The plate joins a powered knee to the thigh. Everything hangs from it. Origin at the knee's axis and mid-plane: x forward, y up, z sideways.
- Above, at y 73: pyramid adapter, M6 on a 36 mm square.
- Below, at y 63: gearbox housing (M5 at x 0 and ±22, 4 mm dowels at ±11, z -34.1); its rear ring (M3 at ±23.5, 3 mm dowels at ±12, z -12.5); motor mount (M4 at x ±20, z 6; 3 mm dowels at ±20, z -4); angle sensor (M2.5 at x ±8, z 35).
- Side plates at z ±51.5: M4 at x ±7 and ±21, 4 mm dowels at ±14, all at y 68.
- Behind: a seat for a rubber stop, 8 × 90 × 5 mm. Its free face lies on a plane through the axis, 124° from forward, centred 68.5 mm out.
- Loads: 3,337 N down; 182.6 N m against the stop.
- Four a year, as light as possible.

Nearly every face of this plate locates something, so it is milled from solid 7075-T6. The 10 mm between adapter and gearbox is all used: it gives M6 threads for the pyramid and room for M4 threads in the ends.

The stop sees 182.6 / 0.0685 = 2.7 kN. Its seat is a lip in one with the plate, which slopes down behind and leaves 5 mm to the stop plane for the rubber, so no screws lie in that path.

Mass comes out of the underside, in four pockets 7 mm deep between the screw rows. The 3 mm skin above them keeps the top closed, and their 4.2 mm corners suit an 8 mm cutter. A 16 mm hole takes out the middle, where nothing is fastened.

Screws into the hanging parts are countersunk from above, so that the pyramid lies flat. The dowel holes in the underside are 0.03 mm over size, because several located parts must go on at once.

The part in FreeCAD (millimetres):

```python
"""Top plate."""

import math
import FreeCAD as App
import Part
from FreeCAD import Vector


def polar(radius, angle):
    return radius * math.cos(math.radians(angle)), radius * math.sin(math.radians(angle))


def turned(point, angle):
    c, s = polar(1, angle)
    return point[0] * c - point[1] * s, point[0] * s + point[1] * c


def both_sides(x, y):
    return [(-x, y), (x, y)]


KNEE_FLEXION = 112
PITCH = {2.5: 0.45, 3: 0.5, 4: 0.7, 5: 0.8, 6: 1.0, 8: 1.25}
CLEARANCE = {2.5: 2.9, 3: 3.4, 4: 4.5, 5: 5.5, 6: 6.6, 8: 9}
SUNK_HEAD = 2.24  # ISO 10642: head over thread
ADAPTER_HOLES = [(x, z) for x in (-18, 18) for z in (-18, 18)]  # prosthetic four-hole pattern: M6 on a 36 mm square
LEAD_IN = 0.3
DOWEL_UNDER = 0.01
DOWEL_PLAY = 0.03
CARRIER_THICK = 8
GEAR_GAP = 21
GEARBOX_LENGTH = 2 * CARRIER_THICK + GEAR_GAP
LUG_TOP = 63
LUG_ROW = 12.4
LUG_SCREWS, LUG_DOWELS = (-22, 0, 22), (-11, 11)
REAR_RING_ROW = 3
REAR_RING_SCREWS, REAR_RING_DOWELS = (-23.5, 23.5), (-12, 12)
PLATE = 4.5
LOWER_IN = 46.5  # inner faces of the lower side plates
UPPER_IN = LOWER_IN + PLATE + 0.5
KNEE_TOP, CROSS_FRONT, CROSS_REAR = 73, 28, -27
STOP_ANGLE = 180 - KNEE_FLEXION / 2  # the rear bumpers meet on this line
FLEXION_PAD = 5
LIP_INNER, LIP_OUTER = turned((64, -FLEXION_PAD), STOP_ANGLE), turned((73, -FLEXION_PAD), STOP_ANGLE)
ROW_HEIGHT = (LUG_TOP + KNEE_TOP) / 2
ROW_SCREWS, ROW_DOWELS = [(x, ROW_HEIGHT) for x in (-21, -7, 7, 21)], both_sides(14, ROW_HEIGHT)
DOWEL_OUT = 4.3
TAB_SCREWS = both_sides(20, 6)
TAB_DOWELS = both_sides(20, -4)
IMU_HOLES = both_sides(8, 35)
Y, Z = Vector(0, 1, 0), Vector(0, 0, 1)


def pocket(x0, x1, z0, z1, radius):
    """A rounded pocket, 7 deep from the underside."""
    box = Part.makeBox(x1 - x0, 7, z1 - z0, Vector(x0, LUG_TOP, z0))
    return box.makeFillet(radius, [e for e in box.Edges if e.BoundBox.YLength > 1])


def at_z(points, z):
    return [(x, y, z) for x, y in points]


def at_y(points, y):
    return [(x, y, z) for x, z in points]


def bore(d, depth, mouth=0, core=0, drilled=0):
    """The tool for a hole down from the origin. mouth: the diameter of its chamfer; core, drilled: the drill's diameter and the depth to which it goes in full."""
    r, edge = d / 2, max(mouth - d, 0) / 2
    wall = [(r + edge, 0), (r, -edge)] if edge else [(r, 0)]
    floor = [(r, -depth), (0, -depth)]
    if core:
        floor = [(r, -depth), (core / 2, -depth), (core / 2, -drilled), (0, -drilled - core / 2 * math.tan(math.radians(20)))]
    outline = Part.makePolygon([Vector(x, 0, z) for x, z in [(0, 0), *wall, *floor, (0, 0)]])
    return Part.Face(outline).revolve(Vector(0, 0, 0), Z, 360)


def sunk(size, depth):
    return bore(CLEARANCE[size], depth, SUNK_HEAD * size)


def thread(size, depth, through=False):
    if through:
        return bore(size, depth)
    return bore(size, depth, core=size - PITCH[size], drilled=depth + 3.5 * PITCH[size])


def pin(d, depth):
    return bore(d, depth, d + 2 * LEAD_IN, d - 0.2, depth + 0.6)


def dowel_seat(d, depth):
    seat = d - DOWEL_UNDER
    return bore(seat, depth, d + 2 * LEAD_IN, seat - 0.2, depth + 0.6)


def holes(body, tool, points, out):
    """Cuts one kind of hole at each point of a face that looks along out."""
    turn = App.Rotation(Z, out)
    return body.cut([tool.transformed(App.Placement(Vector(*p), turn).toMatrix()) for p in points])


CROSS_SECTION = [(CROSS_FRONT, LUG_TOP), (CROSS_FRONT, KNEE_TOP), (CROSS_REAR, KNEE_TOP), LIP_OUTER, LIP_INNER, (CROSS_REAR - 1.5, LUG_TOP)]


def cross_plate_ends(body, half, screws, dowels, d, length):
    for side in (-1, 1):
        body = holes(body, thread(4, 9), at_z(screws, side * half), Z * side)
        body = holes(body, dowel_seat(d, length - DOWEL_OUT + 0.5), at_z(dowels, side * half), Z * side)
    return body


thick, rear_row = KNEE_TOP - LUG_TOP, GEARBOX_LENGTH - REAR_RING_ROW - LOWER_IN

section = Part.makePolygon([Vector(x, y, -UPPER_IN) for x, y in CROSS_SECTION + CROSS_SECTION[:1]])
plate = Part.Face(section).extrude(Vector(0, 0, 2 * UPPER_IN))
lip_corner = Vector(CROSS_REAR - 1.5, LUG_TOP, 0)
plate = plate.makeFillet(3.2, [e for e in plate.Edges if e.CenterOfMass.distanceToPoint(lip_corner) < 0.01])

plate = plate.cut([pocket(-22, -12.5, 24.5, 38, 4.2), pocket(-12, 12, -27, -18, 4.2), pocket(12.5, 24, 24.5, 38, 4.2), pocket(-11, 11, 10.5, 30, 4.2)])
plate = holes(plate, thread(6, thick, True), at_y(ADAPTER_HOLES, KNEE_TOP), Y)
plate = holes(plate, bore(16, thick), [(0, KNEE_TOP, 0)], Y)
plate = holes(plate, sunk(5, thick), [(x, KNEE_TOP, LUG_ROW - LOWER_IN) for x in LUG_SCREWS], Y)
plate = holes(plate, sunk(3, thick), [(x, KNEE_TOP, rear_row) for x in REAR_RING_SCREWS], Y)
plate = holes(plate, sunk(4, thick), at_y(TAB_SCREWS, KNEE_TOP), Y)
plate = holes(plate, pin(4 + DOWEL_PLAY, 6), [(x, LUG_TOP, LUG_ROW - LOWER_IN) for x in LUG_DOWELS], -Y)
plate = holes(plate, pin(3 + DOWEL_PLAY, 4.5), [(x, LUG_TOP, rear_row) for x in REAR_RING_DOWELS] + at_y(TAB_DOWELS, LUG_TOP), -Y)
plate = holes(plate, sunk(2.5, thick), at_y(IMU_HOLES, KNEE_TOP), Y)
plate = cross_plate_ends(plate, UPPER_IN, ROW_SCREWS, ROW_DOWELS, 4, 10)

result = plate
Part.show(result)
```
